- Carries the magnets of a starter-generator on an engine's crankshaft. 100 a year.
- Datum: the large end of the crank's taper; up is toward the engine.
- Taper 1 : 10, 20 mm at the datum, narrowing downward. A 5 mm key, standing 11.5 mm from the axis, only sets the angle.
- M16 nut from below, 24 mm across flats, 14.8 mm high; needs room for a socket.
- Magnet ring: 72.04 mm bore, from the datum to 40 mm down. The hub must lead its flux.
- Screw heads hang above the rotor, 11.7 mm over the datum.
- The windings need cooling air. It comes from below near the shaft and leaves through the housing's wall, 7.5 mm over the datum.
- 15 N m at peak, 9,000 rpm.

The hub has three jobs: grip the taper, lead the magnets' flux, and move air. Steel is needed for the flux, so I turn it from C45 and zinc-plate it.

The taper is 26 mm long. Below it a 60 mm recess takes the nut and its socket, and leaves a 6 mm steel wall behind the magnets. The nut's pull on the taper carries the torque; the keyway is broached to 11.8 mm from the axis, just clear of the key.

Making the fan part of the hub saves a piece. A rim stands 10 mm above the datum, 1.7 mm short of the screw heads. Six cuts right across it, 6.35 mm wide and 8 mm deep, make twelve openings. Air rises through six 12 mm holes round the taper and is thrown out through these openings, over the windings toward the vents.

The part in FreeCAD (millimetres):

```python
"""Generator hub."""

import math
import FreeCAD as App
import Part
from FreeCAD import Vector

ARMS = [30 + 60 * k for k in range(6)]


def polar(r, angle):
    return (r * math.cos(math.radians(angle)), r * math.sin(math.radians(angle)))


CORE_L = 40
HUB_D = 72
CRANK_D, TAPER_L, HUB_KEY, HUB_KEY_TO = 20, 26, 5, 11.8  # the hub sits on a 1 : 10 taper; the key only times it
SEAT_D = CRANK_D - TAPER_L / 10
BLOWER_EYE, BLOWER_H, BLOWER_SLOT, BLOWER_ANGLES = 56, 10, (6.35, 8), range(0, 180, 30)  # the hub's slotted rim blows air over the windings
AIR_HOLES, AIR_HOLE_D = [polar(21, a) for a in ARMS], 12
ROTOR_HUB_PROFILE = [(CRANK_D / 2, 0), (BLOWER_EYE / 2, 0), (BLOWER_EYE / 2, BLOWER_H), (HUB_D / 2 - 0.5, BLOWER_H), (HUB_D / 2 - 0.02, BLOWER_H - 0.5), (HUB_D / 2 - 0.02, -CORE_L), (30, -CORE_L), (30, -TAPER_L),
                     (SEAT_D / 2, -TAPER_L)]


def lathe(profile):
    """The half section of a round piece, from its (r, along) corners."""
    points = [Vector(r, 0, z) for r, z in profile]
    return Part.Face(Part.makePolygon(points + points[:1]))


def block(x0, x1, y0, y1, z0, z1):
    return Part.makeBox(x1 - x0, y1 - y0, z1 - z0, Vector(x0, y0, z0))


hub = lathe(ROTOR_HUB_PROFILE).revolve(Vector(0, 0, 0), Vector(0, 0, 1), 360)
hub = hub.cut(block(0, HUB_KEY_TO, -HUB_KEY / 2, HUB_KEY / 2, -TAPER_L, 0))  # DIN 6885 keyway
for x, y in AIR_HOLES:
    hub = hub.cut(Part.makeCylinder(AIR_HOLE_D / 2, CORE_L, Vector(x, y, -CORE_L)))
for angle in BLOWER_ANGLES:
    slot = block(-HUB_D, HUB_D, -BLOWER_SLOT[0] / 2, BLOWER_SLOT[0] / 2, BLOWER_H - BLOWER_SLOT[1], BLOWER_H)
    slot.rotate(Vector(0, 0, 0), Vector(0, 0, 1), angle)
    hub = hub.cut(slot)

result = hub.removeSplitter()
Part.show(result)
```
